- Drives the third stage of a servo, as the small half of a compound gear.
- Heights from the deck:
  - lower bronze bush: bore 2 mm, 2.7 to 4.6 mm; free space below down to 1.3 mm
  - its own wheel: soft hub with a 3 mm hole, 4.6 to 6.4 mm, which rests on the lower bush
  - driven wheel: 41 teeth, module 0.3, 20°, shift -0.5, centres 7.5 mm, 6.65 to 8.45 mm
  - upper bronze bush: bore 2 mm, 8.6 to 10.5 mm, its face taking upward thrust; the hole ends at 10.9 mm
- Ratio 41:9, about 910 rpm, end float 0.1 mm.
- At stall: 80 N at the teeth, 0.12 N m through the joint with its wheel.
- Play must stay small. 3,000 a year, greased.

A 2 mm bore under nine teeth of module 0.3 would leave 0.13 mm of rim, as the root circle is only 2.25 mm. So this pinion is solid and turns on journals of its own.

The journals are 1.99 mm across and 2.2 mm long, one at each end. They run in the 2 mm bushes with 0.01 mm of play. Journals and stub are ground in one holding, so wheel and bearings share an axis.

At 80 N the flanks see about 2,130 MPa. That calls for 16MnCr5, case-hardened after hobbing. The +0.5 shift avoids undercut.

For the lower 1.7 mm the teeth are cut down to 3.04 mm. These stubs bite into the soft 3 mm hole, and the full teeth above stop on the hub. Those teeth are 2.1 mm long, enough to cover the 1.8 mm wheel, and end 0.1 mm under the upper bush.

The model, in FreeCAD:

```python
"""Pinion 2. Solid, with a journal at each end. z = 0 is the foot of the stubs, 4.7 mm above the deck."""

from math import acos, cos, pi, radians, sin, tan

import FreeCAD as App
import Part
from FreeCAD import Vector

STAGE_3 = (0.3, 9, 41, 0.008)
SHIFT, ADDENDUM = 0.5, 0.9  # in modules; the shift is plus on pinions and minus on wheels
PINION_THINNING = 0.008  # taken off each tooth's thickness at the pitch circle, for a little play
PRESSURE_ANGLE = 20
LEAD_IN = 0.3
EDGE = 0.1
GEAR_BORE, PIN_PLAY = 2, 0.01  # reamed bushes and seats on ground steel
PIN_D = GEAR_BORE - PIN_PLAY
STUB_GRIP = 0.04
WHEEL_2_HOLE = 3
PINION_2_STUB = 1.7
PINION_2_FACE = 2.1
JOURNAL_L = 2.2


def tip_d(module, teeth, shift):
    return module * (teeth + 2 * (ADDENDUM + shift))


def tooth_gaps(module, teeth, shift, backlash):
    """The gaps of an involute gear that has a tooth on +X."""
    pitch_r, alpha = module * teeth / 2, radians(PRESSURE_ANGLE)
    base_r, root_r, outer_r = pitch_r * cos(alpha), pitch_r + module * (shift - 1.25), pitch_r + module * (shift + ADDENDUM + 0.03)
    half_tooth = (module * (pi / 2 + 2 * shift * tan(alpha)) - backlash) / (2 * pitch_r) + tan(alpha) - alpha

    def flank(r, side):
        roll = acos(min(base_r / r, 1))
        a = pi / teeth + side * (pi / teeth - half_tooth + tan(roll) - roll)
        return Vector(r * cos(a), r * sin(a), 0)

    start = max(root_r, base_r)
    radii = [start + (outer_r - start) * (k / 4) ** 1.5 for k in range(5)]
    edges = []
    for side in (-1, 1):
        curve = Part.BSplineCurve()
        curve.interpolate([flank(r, side) for r in radii])
        edges.append(curve.toShape())
        if root_r < base_r:
            edges.append(Part.LineSegment(flank(root_r, side), flank(base_r, side)).toShape())
    for r in (root_r, outer_r):
        middle = Vector(r * cos(pi / teeth), r * sin(pi / teeth), 0)
        edges.append(Part.Arc(flank(r, 1), middle, flank(r, -1)).toShape())
    gap = Part.Face(Part.Wire(Part.sortEdges(edges)[0]))
    return Part.makeCompound([gap.rotated(Vector(0, 0, 0), Vector(0, 0, 1), 360 * k / teeth) for k in range(teeth)])


def half_section(points):
    """A profile of (radius, height) points, to be revolved about Z."""
    return Part.Face(Part.makePolygon([Vector(x, 0, z) for x, z in points + points[:1]]))


def pinion(stage, face, stub, stub_d, core):
    """A pinion that stands on its stub end; core is its section inside the teeth, from the top down."""
    module, teeth = stage[:2]
    tip, grip = tip_d(module, teeth, SHIFT) / 2, stub_d / 2
    section = half_section([(grip - LEAD_IN, 0), (grip, LEAD_IN), (grip, stub), (tip, stub), (tip, stub + face - EDGE), (tip - EDGE, stub + face), *core])
    # start the revolution in a gap, so that no tooth carries the seam
    section = section.rotated(Vector(0, 0, 0), Vector(0, 0, 1), 180 / teeth)
    blank = section.revolve(Vector(0, 0, 0), Vector(0, 0, 1), 360)
    gaps = tooth_gaps(module, teeth, SHIFT, PINION_THINNING).extrude(Vector(0, 0, stub + face))
    return blank.cut(gaps.Solids)


r, top = PIN_D / 2, PINION_2_STUB + PINION_2_FACE

result = pinion(STAGE_3, PINION_2_FACE, PINION_2_STUB, WHEEL_2_HOLE + STUB_GRIP, [
    (r, top), (r, top + JOURNAL_L - LEAD_IN), (r - LEAD_IN, top + JOURNAL_L), (0, top + JOURNAL_L),
    (0, -JOURNAL_L), (r - LEAD_IN, -JOURNAL_L), (r, LEAD_IN - JOURNAL_L), (r, 0)])
Part.show(result)
```
